Our drawing robot is a pilot character, and this is the cup over its left ear. It is decoration, but a three-year-old will pull at it, and it must stay on under 90 N.

It sits on the side of a round helmet with a 2.2 mm wall, about 50.6 mm in radius there. The helmet offers two 3.2 mm holes, 71 mm above the table, at 1.5 and 11.5 mm behind the body's axis, running straight in from the side. An arm moves through a window right below, so nothing may hang lower than 63 mm. Outward there is room to 65 mm from the body's axis. We need 100,000 a year, in the helmet's colour and with no fastener in sight.

A visible cap in the helmet's colour, with no fastener showing, suggests an ABS moulding fixed from inside.

It is a hollow stepped arch with a 1.6 mm wall. Three steps of 18.3, 13.7 and 11 mm radius go out to 60 mm from the body's axis. Their sides lean by 2°, so the cup pulls straight off its core, and the steps' outer edges are rounded for small hands. The inner edge follows the helmet, so no gap shows. The flat lower end stops at the window's top edge, clear of the arm. A plain cut would leave its edges sharp under small fingers, so they have a 0.5 mm radius, except where the end meets the helmet. The inner corners between the steps have 0.3 mm, so that this rounding runs on without a break.

Two 3 mm studs pass through the holes and are heat-staked into heads 5.4 mm across. At 90 N they carry 90 / (2 x 7.07) = 6.4 MPa in a straight pull. A pull at the top edge, 23.2 mm above the lower end, levers the cup about that end. The studs are only 7.6 mm above it, and then carry 90 x 23.2 / 7.6 = 275 N, or 19 MPa. That is about half of the 40 MPa or so at which ABS yields. The staked heads themselves need a pull test, with the 90 N at the top edge too.

The part in build123d (millimetres):

```python
"""Left ear pod."""

import math
from functools import cache
from build123d import *

DRAFT, LONG_DRAFT = 1, 0.6
HEIGHT, SHELL_R, WALL = 115, 51, 2.2
SEAM_Z = 61.5
DOME = [(SHELL_R, SEAM_Z), (50.4, 73), (48, 86.5), (42.3, 97.5), (32, 106.8), (18, 112.6), (0, HEIGHT)]
LINTEL_Z = 63.4
STUD_D, STUD_HEAD_D, STUD_HEAD_T = 3, 5.4, 1.3  # heat stakes
EAR_Y, EAR_Z, EAR_WALL = 6.5, 68.3, 1.6
EAR_STEPS = [(54.8, 18.3, 3.2), (57.4, 13.7, 1.8), (60, 11, 2)]
EAR_STUDS = [(EAR_Y + s * 5, 71) for s in (1, -1)]
EAR_END_R, EAR_ROOT_R = 0.5, 0.3  # the lower end's edges, and the steps' inner corners, round which they run on


def slope(angle):
    return math.tan(math.radians(angle))


def rod(d, start, end, draft=0.0):
    """A cylinder from one point to another; with draft, it is d across halfway and widens toward its end."""
    way = Vector(end) - Vector(start)
    plane, more = Plane(start, z_dir=way), way.length / 2 * slope(draft)
    return Solid.make_cone(d / 2 - more, d / 2 + more, way.length, plane) if draft else Solid.make_cylinder(d / 2, way.length, plane)


def profile(points, tangents, inset):
    """Points of the shell's section, inset from the outside."""
    curve = Edge.make_spline([Vector(p) for p in points], [Vector(t) for t in tangents])
    return [curve @ (k / 12) + (curve % (k / 12)).rotate(Axis.Z, 90) * inset for k in range(13)]


@cache
def dome(inset=0.0):
    """The solid form of the helmet."""
    tangents = [(-slope(DRAFT), 1), (-1, 0)]
    points = profile(DOME, tangents, inset)
    points[0], points[-1] = Vector(SHELL_R - inset, SEAM_Z), Vector(0, HEIGHT - inset)
    with BuildPart() as part:
        with BuildSketch(Plane.XZ):
            with BuildLine():
                Spline(*points, tangents=tangents)
                Polyline(points[-1], (0, SEAM_Z), points[0])
            make_face()
        revolve(axis=Axis.Z, revolution_arc=360)
    return part.part.rotate(Axis.Z, 135)


def ear_studs(d, side=1, draft=0.0):
    return [rod(d, (side * 43, y, z), (side * (EAR_STEPS[-1][0] - EAR_WALL / 2), y, z), draft) for y, z in EAR_STUDS]


def stake_heads(studs):
    """The heads that heat staking leaves on the inside of the helmet."""
    return [(stud & dome(WALL)) - dome(WALL + STUD_HEAD_T) for stud in studs]


@cache
def ear_form(inset=0.0):
    """The stepped arch of the left ear pod, running on into the helmet."""
    root = 38
    with BuildPart() as part:
        with BuildSketch(Plane((0, EAR_Y, EAR_Z))) as half:
            points, x0 = [(root, 0)], root
            for x, r, _ in EAR_STEPS:
                points += [(x0, r - inset + (x - inset - x0) * slope(2 * DRAFT)), (x - inset, r - inset)]
                x0 = x - inset
            Polygon(*points, (x0, 0), align=None)
            for x, r, edge in EAR_STEPS:
                if edge > inset + 0.3:
                    fillet(half.vertices().sort_by_distance((x - inset, r - inset, 0))[0], edge - inset)
            for (x, _, _), (_, r, _) in zip(EAR_STEPS, EAR_STEPS[1:]):
                fillet(half.vertices().sort_by_distance((x - inset, r - inset, 0))[0], EAR_ROOT_R)
        revolve(axis=Axis((0, EAR_Y, EAR_Z), (1, 0, 0)), revolution_arc=180)
        extrude(part.faces().sort_by(Axis.Z).filter_by(Plane.XY), amount=EAR_Z - LINTEL_Z + 1)
        split(bisect_by=Plane((SHELL_R, 0, LINTEL_Z + inset), z_dir=(-slope(DRAFT), 0, 1)), keep=Keep.TOP)
    return part.part


@cache
def ear_cup():
    with BuildPart() as part:
        add(ear_form())
        fillet(part.faces().sort_by(Axis.Z)[0].edges().sort_by(Axis.X)[1:], EAR_END_R)  # all but the edge inside the helmet
        add(ear_form(EAR_WALL), mode=Mode.SUBTRACT)
        add(dome(), mode=Mode.SUBTRACT)
    return part.part


def ear_shanks():
    return [stud - dome(WALL + STUD_HEAD_T / 2) for stud in ear_studs(STUD_D, 1, LONG_DRAFT)]


@cache
def make_left_ear_pod():
    with BuildPart() as part:
        add(ear_cup())
        add(ear_shanks())
        add(stake_heads(ear_studs(STUD_HEAD_D)))
    return part.part


result = make_left_ear_pod()
```
